This part forms the bottom and sides of a drawer for A4 hanging files, and carries the files.

1. Hanging files need two rails at 330 mm centres, running from front to back. They hang 240 mm below the rails' upper edges and must swing free of the bottom.
2. Ball slides on both sides leave 350 mm between their faces. They hook into 11 mm square windows in sheet up to 1 mm thick, 83 mm above the drawer's underside and 79 and 352 mm behind its front end.
3. End walls 239 mm high are welded in at front and back, standing on the bottom.
4. Latch pieces are welded to the right side's outer face, up to 236.5 mm above the underside.
5. The space is 431 mm long, with 2 mm of it taken by rubber stops, and 280 mm high.
6. Contents: 25 kg of files. Fingers run along the rails.
7. 4,000 a year.

The slides set the sides 350 mm apart and the files want rails at 330, so each side steps in by about 10 mm near the top and then rises again as the rail. That makes trough and rails one piece, with no separate bars to fit. It is 0.8 mm DC01, laser cut, folded, spot welded to its ends and powder coated.

The step is at 241.4 mm, just above the end walls and the latch pieces. The rail rises to 257 mm, so files 240 mm deep hang 16 mm clear of the bottom.

Each rail's edge is hemmed outward. The hem makes a round edge 2.4 mm thick for the files' hooks and for fingers, and its centre is at 165 mm from the middle. Each side takes about 123 N of files along its length, and the tall wall below passes it to the slides.

The body is 429.2 mm long, which leaves room for the stops.

The part in CadQuery (millimetres):

```python
"""File body."""

import cadquery as cq

T = 0.8
HEM = 5
PAN_D = 18
WIDTH, DEPTH = 900, 450
EDGE = 12
DIVIDER_X = 50
RIGHT = WIDTH / 2 - EDGE
BAY_W = RIGHT - DIVIDER_X - EDGE
BUMPER_H = 2
SLIDE_ROOM = 13
SLIDE_Y = 47
BODY_TABS = (50, 50 + 273)
BODY_WINDOW = 11
BODY_W, BODY_L = BAY_W - 2 * SLIDE_ROOM, DEPTH - T - BUMPER_H - PAN_D
BODY_H = (75, 75, 239)
SLIDE_RISE = (19, 19, 83)
RAIL_H, RAIL_SPAN = 257, 330  # rails for A4 hanging files

ledge, rail = BODY_H[2] + 3 * T, (RAIL_SPAN - T) / 2
side = BODY_W / 2
hem_z = RAIL_H - 1.5 * T

# Bottom and sides, with hemmed rims
half = (
    cq.Workplane("XZ")
    # outer face, from the middle of the bottom up to the hem
    .moveTo(0, 0)
    .lineTo(side - 2 * T, 0)
    .tangentArcPoint((2 * T, 2 * T))
    .lineTo(side, ledge - 2 * T)
    .tangentArcPoint((-2 * T, 2 * T))
    .lineTo(rail + T, ledge)
    .tangentArcPoint((-T, T))
    .lineTo(rail, hem_z)
    # hem
    .tangentArcPoint((T, 0))
    .lineTo(rail + T, hem_z - HEM)
    .lineTo(rail + 2 * T, hem_z - HEM)
    .lineTo(rail + 2 * T, hem_z)
    .tangentArcPoint((-3 * T, 0))
    # inner face, back down to the bottom
    .lineTo(rail - T, ledge + T)
    .tangentArcPoint((2 * T, -2 * T))
    .lineTo(side - 2 * T, ledge - T)
    .tangentArcPoint((T, -T))
    .lineTo(side - T, 2 * T)
    .tangentArcPoint((-T, -T))
    .lineTo(0, T)
    .close()
    .extrude(-BODY_L)
)
body = half.mirror("YZ", union=True)

# windows for the slides' tabs
windows = (
    cq.Workplane("YZ", origin=(-BODY_W, 0, 0))
    .pushPoints([(SLIDE_Y - PAN_D + y, SLIDE_RISE[2]) for y in BODY_TABS])
    .rect(BODY_WINDOW, BODY_WINDOW)
    .extrude(2 * BODY_W)
    .edges("|X")
    .fillet(0.2)
)

result = body.cut(windows)
```
